- Houses and centres either a motor stator or an encoder reader at the end of a scan mirror's shaft.
- Datum: the shaft's axis, and the outer face of the upright plate that holds the bearings; distances run outward.
- Plate: a recess of 84 mm diameter, 2.05 mm deep, and four M4 threads at radius 47 mm.
- Stator: 75.96 mm diameter and 19 mm long. Reader: the same diameter, 14 mm long. Both are glued in, and must end at 20.95 mm.
- Shaft: a nut, 35 mm across its corners, and the shaft's end reach out to 33.95 mm and turn.
- A 2.5 mm lead leaves at radius 28 mm.
- Room: 84 mm outward at the tightest place.
- Load: 0.5 N m of motor torque; 0.33 kg at 10 g.
- Four a year, in vacuum, beside clean optics.

Centring is the real task, since the motor's air gap depends on it. I turn the cup from 6061-T6 bar, so the pilot and the 76 mm bore can be cut in one setting.

The pilot is 83.98 mm across and goes 1.75 mm into the recess. That is 0.3 mm short of its floor, so the flange always seats first. The bore ends in a 5 mm wide shoulder at 20.95 mm. Stator and reader both stop there, so one cup serves either end of the shaft.

Beyond the shoulder a 66 mm bore clears the nut and the lead. The 3 mm end wall starts at 37.95 mm, 4 mm past the turning shaft. It has a 5 mm hole for the lead and a 12 mm one on the axis.

The flange is 104 mm across and 5 mm thick, and its M4 heads clear the body by 1.5 mm. Motor torque loads each screw with under 3 N.

CAD program (CadQuery, mm):

```python
"""Scan cup. z runs outward along the shaft's axis; the plate's outer face, the brief's datum, is at z = 33.05 (CHEEK_OUT)."""

import cadquery as cq

CLEAR = {3: 3.4, 4: 4.5, 5: 5.5, 6: 6.6}
LEAD_IN = 0.5
SLIP = 0.02
SCAN_BEARING = (20, 32, 7)
CHEEK_T = 19.05
CHEEK_Z = 14
SCAN_SEAT, CUP_D, CUP_BOLTS, SCAN_STATOR = 17, 84, 47, 76

SCAN_ROTOR = SCAN_SEAT + 2 * SCAN_BEARING[2]
SCAN_NUT, CHEEK_OUT = SCAN_ROTOR + 24, CHEEK_Z + CHEEK_T
CUP_END, CUP_LEAD = SCAN_NUT + 19, 28

bottom = SCAN_ROTOR + 0.3
spigot_r = (CUP_D - SLIP) / 2

# Half section, as (radius, z)
profile = [
    (SCAN_STATOR / 2, bottom + LEAD_IN),
    (SCAN_STATOR / 2 + LEAD_IN, bottom),
    (spigot_r - LEAD_IN, bottom),
    (spigot_r, bottom + LEAD_IN),
    (spigot_r, CHEEK_OUT),
    (52 - LEAD_IN, CHEEK_OUT),
    (52, CHEEK_OUT + LEAD_IN),
    (52, CHEEK_OUT + 5 - LEAD_IN),
    (52 - LEAD_IN, CHEEK_OUT + 5),
    (CUP_D / 2, CHEEK_OUT + 5),
    (CUP_D / 2, CUP_END - 1),
    (CUP_D / 2 - 1, CUP_END),
    (6 + 0.3, CUP_END),
    (6, CUP_END - 0.3),
    (6, CUP_END - 3),
    (33, CUP_END - 3),
    (33, SCAN_NUT - 1),
    (SCAN_STATOR / 2, SCAN_NUT - 1),
]

cup = cq.Workplane("XZ").polyline(profile).close().revolve(360, (0, 0, 0), (0, 1, 0))

bolt_holes = (
    cq.Workplane("XY", origin=(0, 0, CHEEK_OUT))
    .polarArray(CUP_BOLTS, 45, 360, 4)
    .circle(CLEAR[4] / 2)
    .extrude(5)
)
lead_hole = cq.Workplane("XY", origin=(CUP_LEAD, 0, CUP_END - 3)).circle(5 / 2).extrude(3)

result = cup.cut(bolt_holes).cut(lead_hole)
```
